Under the cuff of a rehabilitation glove, this part backs up the clip that anchors an air bellows. It spreads the clip's tipping moment over cloth and hand.

- Datum: the clip's middle, on the cloth's underside. Ahead is toward the fingertip.
- Three 2.8 mm studs come down through the cloth: at 3.3 mm left and right, and at 8.5 mm ahead on the centreline. They end in conical heads, 4.2 mm across.
- The moment is 0.28 N m and tries to lift the front stud. It returns about 175,000 times a year.
- Neither end may press with more than 15 N.
- A 3 mm foam pad covers the part toward the skin, so no head or edge may stand out below.
- Room: 15 mm ahead, 10 mm behind and 14 mm wide.
- Sweat keeps it damp.
- 3,000 a year are needed.

Length sets the pressure on the hand. For 15 N at the ends, 280 N mm needs at least 18.7 mm. I make the plate 21 mm long, 13 ahead and 8 behind, which gives 13 N.

The weakest section crosses the two side holes. There 13.3 N on 8 mm bends it with 107 N mm. With 12 mm of width and 1.6 mm of thickness, less holes and countersinks, that comes to about 55 MPa. Damp plain PA6 yields near 45 MPa, so I choose PA6 with 30% glass. Its static strength is ample, but the stress is close to what it bears in long cycling. This must be tested.

The 3 mm holes are countersunk from below, so the staked heads lie flush. The front corners have R5 and the rear ones R3, and the lower rim is rounded 0.6 mm toward the foam.

The plate is injection moulded. It lies wholly in one mould half, whose pins form the countersunk holes.

The model, in CadQuery:

```python
"""End plate."""

import cadquery as cq

STUD_X = 3.3
STUD_HOLE = 3
HEAD_D = 4.2
PLATE_W = 12
TOE_STUD = 8.5
END_PLATE_ENDS, END_PLATE_T = (-13, 8), 1.6
STUDS = [(-STUD_X, 0), (STUD_X, 0)]
END_STUDS = [*STUDS, (0, -TOE_STUD)]
PAD_CORNER, END_PAD_NOSE = 4, 6


def oblong(width, ends, nose, corner):
    """An oblong along the digit, with a radius for its front corners and one for its rear ones."""
    return (
        cq.Sketch()
        .push([(0, (ends[0] + ends[1]) / 2)])
        .rect(width, ends[1] - ends[0])
        .reset()
        .vertices("<Y")
        .fillet(nose)
        .reset()
        .vertices(">Y")
        .fillet(corner)
        .reset()
    )


ends = END_PLATE_ENDS
thickness = END_PLATE_T
nose = END_PAD_NOSE
holes = END_STUDS

plan = oblong(PLATE_W, ends, nose - 1, PAD_CORNER - 1)
plate = (
    cq.Workplane("XY")
    .placeSketch(plan)
    .extrude(-thickness)
    .faces("<Z")
    .edges()
    .fillet(0.6)
)
underside = cq.Plane(origin=(0, 0, -thickness), xDir=(-1, 0, 0), normal=(0, 0, -1))
plate = (
    plate.copyWorkplane(cq.Workplane(underside))
    .pushPoints([(-x, y) for x, y in holes])
    .cskHole(STUD_HOLE, HEAD_D + 0.02, 90)
)

result = plate
```
